- Swings a robotic thumb through 150° and leads its tendon. Datum: swing axis; y forward along it, mm.
- Worm wheel behind, face at y=16.5: a 5 mm pilot 1 long, and two M2 screws at radius 5.5, 100° and 280° from x. Up to y=18.5 the wheel's recess leaves 15.6 mm diameter.
- Front pivot: a 3 mm pin from y=29, in a flanged bush 4.5 mm outside, 3.5 long, flange 0.5. The fixed lug begins at y=33.1.
- Thumb, 17 mm round: face centre (6.0,28.9,11.9), pointing 30.5° off the axis toward +x, rolled 19° about its length so that its back leans toward +x. Two M2 screws from behind at ±4.8, 3.6 up; a 2 mm dowel 5.3 up.
- Tendon, 0.7 mm: arrives along the axis, and from y=24.5 heads for (12.6,44.4,5.5), over a pulley 10 × 2.2 mm on a headed pin with a 2.5 mm shank.
- Loads: 70 N in the tendon, 0.4 N m of swing from the motor. A knock of 50 N on the thumb's tip, 54 mm from the axis, makes that 2.7 N m, as the worm doesn't yield.
- Yearly: 30.

Between wheel and front lug there are 16.6 mm, and thumb, tendon and front bearing must share them. I mill one piece of 7075-T6.

At the rear a flange of 15 mm, 3.3 thick, sits in the wheel's recess. The pilot centres it. The two M2 screws pass the motor's swing torque with 400 / 11 = 36 N each. In a knock they take 2700 / 11 = 245 N each. Over a core of 1.79 mm² that is 137 MPa of shear, and a screw of class 8.8 bears about 480.

The body is the hull of a 7 mm boss on the axis and a 16 mm round behind the thumb. Above it I cut away everything before and behind the thumb's face, and leave a wall 3.5 mm thick. That gives the M2 screws room for their heads and a key.

The tendon enters by a 1.5 mm hole on the axis, so swinging doesn't change its length. It bends by 34° round the pulley and leaves by a 1.2 mm hole. The pulley's pocket clears its rim by 0.25 mm, too little for a slack tendon to slip through.

The front bush is pressed into a reamed seat. The part is anodised.

CAD program (CadQuery, mm):

```python
"""Thumb carrier."""

import math
import cadquery as cq

X = cq.Vector(1, 0, 0)
Y = cq.Vector(0, 1, 0)
Z = cq.Vector(0, 0, 1)
THUMB_BASE_L = 15
KNUCKLE_PITCH_R, TIP_PITCH_R = 7, 4.5  # no pulley is under 15 diameters of the tendon's bare rope, which is 0.6 under its nylon
DIGITS = {
    "thumb": {"at": (47.5, 77, 21), "fan": 35, "droop": 12, "base": THUMB_BASE_L},
}
DIGIT_R = 8.5
BUSH_D = 4.5
BUSH_L = 3.5
PULLEY_W = 2.2
PULLEY_RIM = 0.5
KEEPER_GAP = 0.25
BASE_SCREWS, BASE_DOWEL = ((-4.8, 3.6), (4.8, 3.6)), (0, 5.3)
DRIVE_Y = 21.5
KNUCKLE_T = 3.5
MODULE = 0.5
WHEEL_TEETH = 36
PINION_TEETH = 30
MOTOR_Z = 12
LOCK_Z = MOTOR_Z + MODULE * (WHEEL_TEETH + PINION_TEETH) / 2
CAPSTAN_PITCH_R = 6.5
CAPSTAN_AT = 10.5
CAPSTAN_GROOVE = 1.8
TENDON_Y, TENDON_Z = DRIVE_Y + CAPSTAN_AT + CAPSTAN_GROOVE, LOCK_Z - CAPSTAN_PITCH_R
IDLER_Z = TENDON_Z - PULLEY_W / 2 - 0.05
SWING_X = 33
SWING_DIP = 20
SWING_YAW = 4
LUG_R = 3.5
CARRIER_Y, CARRIER_FLANGE_R, CARRIER_FLANGE_T, CARRIER_STEPS, TENDON_BEND_Y = (16.5, 32.5), 7.5, 3.3, (3.2, 7.7), 24.5
WHEEL_SCREW_R, WHEEL_SCREW_ANGLES = 5.5, (100, 280)
PITCH = {1.6: 0.35, 2: 0.4, 2.5: 0.45, 3: 0.5, 4: 0.7, 5.5: 0.5}
SLIP = 0.02
LEAD_IN = 0.3


def turn(axis, angle):
    return cq.Location(cq.Vector(0, 0, 0), axis, angle)


def knuckle(name):
    digit = DIGITS[name]
    return cq.Location(cq.Vector(*digit["at"])) * turn(Z, 90 - digit["fan"]) * turn(Y, digit["droop"])


def root(name):
    return knuckle(name) * cq.Location(cq.Vector(-DIGITS[name]["base"], 0, 0))


def point(place, x, y, z):
    return cq.Vector(*(place * cq.Location(cq.Vector(x, y, z))).toTuple()[0])


def way(place, x, y, z):
    return (point(place, x, y, z) - point(place, 0, 0, 0)).normalized()


def polar(r, angle):
    return r * math.cos(math.radians(angle)), r * math.sin(math.radians(angle))


THUMB_WAY = way(knuckle("thumb"), 1, 0, 0)
HOUSING = cq.Location(cq.Vector(SWING_X, TENDON_Y, TENDON_Z)) * turn(X, -SWING_DIP) * turn(Z, -SWING_YAW)
THUMB_SLANT = way(HOUSING.inverse, *THUMB_WAY.toTuple())
CARRIER_TURN = math.degrees(math.atan2(-THUMB_SLANT.z, THUMB_SLANT.x))
CARRIER = HOUSING * turn(Y, CARRIER_TURN)
CARRIER_FACE = CARRIER.inverse * root("thumb")
THUMB_ENTRY = 14  # degrees from the palm side, where it meets the knuckle's pulley
THUMB_PULL = (point(CARRIER.inverse * knuckle("thumb") * turn(Y, -THUMB_ENTRY), 0, 0, -KNUCKLE_PITCH_R) - Y * TENDON_BEND_Y).normalized()
TENDON_BEND = Y.getAngle(THUMB_PULL)  # radians
CARRIER_IDLER = (cq.Location(cq.Plane(Y * TENDON_BEND_Y, Y, Y.cross(THUMB_PULL)))
                 * cq.Location(cq.Vector(-TIP_PITCH_R * math.tan(TENDON_BEND / 2), TIP_PITCH_R, 0)))


def bore(at, out, d, depth, kind="drill", through=False, lead=0):
    return at, out, d, depth, kind, through, lead


def cut(body, holes):
    """Cuts these holes in the body. A blind tapped or reamed hole has its pilot below it."""
    for at, out, d, depth, kind, through, lead in holes:
        body = body.cut(cq.Solid.makeCylinder(d / 2, depth, at, out))
        if kind == "tap" and not through:
            body = body.cut(cq.Solid.makeCylinder((d - PITCH[d]) / 2, depth + 2 * PITCH[d], at, out))
        if kind == "ream" and not through:
            body = body.cut(cq.Solid.makeCylinder(d / 2 - 0.1, depth + 0.6, at, out))
        if lead:
            body = body.cut(cq.Solid.makeCone(d / 2 + lead, d / 2, lead, at, out))
    return body


def root_holes(face):
    """The holes by which a digit's base is screwed to the wall behind it; they are drilled from its side."""
    back = way(face, -1, 0, 0)
    return [*(bore(point(face, 0, y, z), back, 2.2, KNUCKLE_T, through=True) for y, z in BASE_SCREWS),
            bore(point(face, 0, *BASE_DOWEL), back, 2 + SLIP, KNUCKLE_T, "ream", True, LEAD_IN)]


IDLER_SHANK = 2.5
IDLER_FLOOR = IDLER_Z - TENDON_Z


def idler_seat(place, top, bottom):
    """A pocket whose wall keeps the tendon on its pulley, and the hole for the pin."""
    down = way(place, 0, 0, -1)
    return [bore(point(place, 0, 0, top), down, 2 * (TIP_PITCH_R + PULLEY_RIM + KEEPER_GAP), top - IDLER_FLOOR, "flat"),
            bore(point(place, 0, 0, IDLER_FLOOR), down, IDLER_SHANK, IDLER_FLOOR - bottom, "ream", True)]


WHEEL_PILOT_D, WHEEL_PILOT_L, WHEEL_SCREWS = 5, 1, [polar(WHEEL_SCREW_R, angle) for angle in WHEEL_SCREW_ANGLES]
CARRIER_POCKET = idler_seat(CARRIER_IDLER, CARRIER_FLANGE_R, -7.2)
CARRIER_BUSH_SEAT = bore(Y * CARRIER_Y[1], Y * -1, BUSH_D, BUSH_L + 0.2, "ream", lead=LEAD_IN)
CARRIER_REAR_HOLES = [bore(Y * CARRIER_Y[0], Y, WHEEL_PILOT_D, WHEEL_PILOT_L + 0.2, "flat"), bore(Y * CARRIER_Y[0], Y, 1.5, 7),
                      *(bore(cq.Vector(x, CARRIER_Y[0], z), Y, 2, 3.7, "tap") for x, z in WHEEL_SCREWS)]
CARRIER_HOLES = [*root_holes(CARRIER_FACE), bore(Y * TENDON_BEND_Y + THUMB_PULL * 10, THUMB_PULL * -1, 1.2, 9)]

face = point(CARRIER_FACE, 0, 0, 0)

# the lug and the thumb's round, joined by their outer tangents
round_x, round_z, round_r = face.x - 1, face.z, DIGIT_R - 0.5
aim = math.degrees(math.atan2(round_z, round_x))
side = math.degrees(math.acos((LUG_R - round_r) / math.hypot(round_x, round_z)))


def on_round(angle):
    x, z = polar(round_r, angle)
    return round_x + x, round_z + z


part = (
    cq.Workplane("XZ", origin=(0, CARRIER_Y[1], 0))
    .moveTo(*polar(LUG_R, aim - side))
    .lineTo(*on_round(aim - side))
    .threePointArc(on_round(aim), on_round(aim + side))
    .lineTo(*polar(LUG_R, aim + side))
    .threePointArc(polar(LUG_R, aim + 180), polar(LUG_R, aim - side))
    .close()
    .extrude(CARRIER_Y[1] - CARRIER_Y[0] - CARRIER_FLANGE_T)
)
for x, step in zip((15, -15 - KNUCKLE_T), CARRIER_STEPS):  # before and behind the wall that carries the thumb
    part = part.cut(
        cq.Workplane(cq.Plane(cq.Vector(face.x, face.y, step), way(CARRIER_FACE, 1, 0, 0), Z))
        .center(x, 0)
        .rect(30, 60)
        .extrude(30)
    )
part = part.union(
    cq.Workplane("XZ", origin=(0, CARRIER_Y[0], 0)).circle(CARRIER_FLANGE_R).extrude(-CARRIER_FLANGE_T)
)
part = cut(part, [*CARRIER_POCKET, CARRIER_BUSH_SEAT, *CARRIER_REAR_HOLES, *CARRIER_HOLES])

result = part
```
